In each slot of a servo motor's stator, two coils of different phases lie side by side with a 2 mm lane between them. This piece goes in endwise after winding, parts the coils, and shuts them off from the slot's mouth. Measured from the motor's axis, the mouth is 2.4 mm wide at 24.5, and the slot's lined bottom lies at 33.85; the lining, 0.25 thick, also turns in behind the tooth tips. The slot with its end insulators is 50 mm long. The windings run from a 325 V supply at about 120 °C and are varnished afterwards. A motor has twelve slots, which makes 600,000 pieces a year.

A moulded or solid strip would have to be thin, tough and good for 120 °C. A folded sheet does it for less, so I use 0.25 mm insulating card of an aramid grade, cut on a steel-rule die and creased hot.

The fold is a narrow channel, 2 mm wide outside, that fills the lane. It gives two layers of card between the phases, with air between them. It reaches out to 33.4, which leaves 0.45 mm before the lined bottom so that it slides in freely.

At the inner end both edges turn outward as wings behind the tooth tips. They reach 3.4 mm from the slot's middle, 2.2 mm past the edge of the mouth, and lap the lining there, so no wire can see the bore. The length is 50 mm, level with the end insulators. Varnish fixes it.

CAD program (CadQuery, mm):

```python
"""Slot wedge. Fills the needle's lane between two phases; its wings lap the liner's lips and shut the slot's mouth."""

import math
import cadquery as cq

TEETH = 12
SHEET = 0.35
SHEETS = 128
TOOTH_W = 5.6
SLOT_MOUTH = 2.4
SLOT_TIP = 24.5
SLOT_ROOT = 24.8
SLOT_BOTTOM = 34.1
INSULATOR_T = 2.6
LINER_T = 0.25
WEDGE_TIP, WEDGE_WING = 33.4, 3.4
NEEDLE_GAP = 2
STACK = SHEETS * SHEET
LINER_L = STACK + 2 * INSULATOR_T
TOOTH_PITCH = 360 / TEETH


def tan(angle):
    return math.tan(math.radians(angle))


def slot_half_width(along):
    """Half the room between two parallel-sided teeth, so far out along the slot's middle."""
    return along * tan(TOOTH_PITCH / 2) - TOOTH_W / 2 / math.cos(math.radians(TOOTH_PITCH / 2))


SLOT = [(SLOT_TIP, SLOT_MOUTH / 2), (SLOT_ROOT, slot_half_width(SLOT_ROOT)), (SLOT_BOTTOM, slot_half_width(SLOT_BOTTOM))]
LIP_SLOPE = (SLOT_ROOT - SLOT_TIP) / (SLOT[1][1] - SLOT[0][1])


def lip(across, layers):
    """A point so far off the slot's middle, on so many layers of paper behind a tooth tip."""
    return SLOT_TIP + (across - SLOT_MOUTH / 2) * LIP_SLOPE + layers * LINER_T * math.hypot(1, LIP_SLOPE), across


# The two faces of the folded paper, from wing to tip: x, y and the radius of the fold
WEDGE_FOLDS = [lip(WEDGE_WING, 2), (*lip(NEEDLE_GAP / 2, 2), LINER_T), (WEDGE_TIP, NEEDLE_GAP / 2, 3 * LINER_T)]
INNER_FOLDS = [
    lip(WEDGE_WING + LINER_T * LIP_SLOPE / math.hypot(1, LIP_SLOPE), 1),
    (*lip(NEEDLE_GAP / 2 - LINER_T, 1), 2 * LINER_T),
    (WEDGE_TIP - LINER_T, NEEDLE_GAP / 2 - LINER_T, 2 * LINER_T),
]

points = [(x, -y) for x, y, *_ in WEDGE_FOLDS] + [(x, y) for x, y, *_ in WEDGE_FOLDS[::-1]]
points += [(x, y) for x, y, *_ in INNER_FOLDS] + [(x, -y) for x, y, *_ in INNER_FOLDS[::-1]]
paper = cq.Workplane("XY").polyline(points).close().extrude(LINER_L)

for x, y, radius in WEDGE_FOLDS[1:] + INNER_FOLDS[1:]:
    for side in (-1, 1):
        corner = cq.selectors.NearestToPointSelector((x, side * y, LINER_L / 2))
        paper = paper.edges(corner).fillet(radius)

result = paper
```
